Two hand levers work a 10 kV switch, one for the load and one for earthing. Please design the earthing lever's disc. It must be locked while the load switch is closed, with less than 5 degrees of free movement, and must itself lock the load switch once it has turned.

The datum is this disc's own axle, 16 mm across. The load lever's disc turns on an axle 145 mm straight above, in the same plane. It is 160 mm across and 8 mm thick, and has a notch that faces down only when the switch is off. The notch is round, and then has a radius of 82 mm about your axle.

The hand lever, a flat bar of 25 x 8 mm, is welded to your disc's face. Your disc turns 90 degrees, from forward toward up. At rest, a drive rod's M8 screw sits on a 50 mm radius, at 235 degrees from forward. Someone may lean on the locked lever with 75 Nm. Two per substation, 400 a year.

If my disc is also 160 mm across, the two overlap by 15 mm, so one can stand in the other's path. I cut a round notch in the top of mine, 82 mm in radius about the other axle. At rest the other disc's rim lies in it with 2 mm of play and turns freely, while mine can move only 1.8 degrees before a corner of the notch meets that rim.

The push at that corner points straight at the other axle, so leaning on my lever can't turn the load switch. With a lever arm of 61 mm, 75 Nm make 1.2 kN, which an 8 mm edge of S235 takes.

Once the other notch faces down, my disc turns, and its full rim fills that notch.

The blank is laser-cut, the axle hole reamed to 16.1 mm and the screw hole tapped M8.

The part in CadQuery (millimetres):

```python
"""Earthing disc."""

from math import cos, radians, sin
import cadquery as cq


def polar(radius, angle, centre=(0, 0)):
    return centre[0] + radius * cos(radians(angle)), centre[1] + radius * sin(radians(angle))


ARM_T = 8
CRANK_R = 50
EARTH_CRANK_ANGLE = 235
DISC_D = 160
DISC_PITCH = 145
NOTCH_PLAY = 2
AXLE_D = 16
AXLE_BORE = AXLE_D + 0.1

pin_angle = EARTH_CRANK_ANGLE
notch_angle = 90

notch = (
    cq.Workplane("XY")
    .pushPoints([polar(DISC_PITCH, notch_angle)])
    .circle(DISC_D / 2 + NOTCH_PLAY)
    .extrude(ARM_T)
)

result = (
    cq.Workplane("XY")
    .circle(DISC_D / 2)
    .circle(AXLE_BORE / 2)
    .pushPoints([polar(CRANK_R, pin_angle)])
    .circle(8 / 2)
    .extrude(ARM_T)
    .cut(notch)
)
```
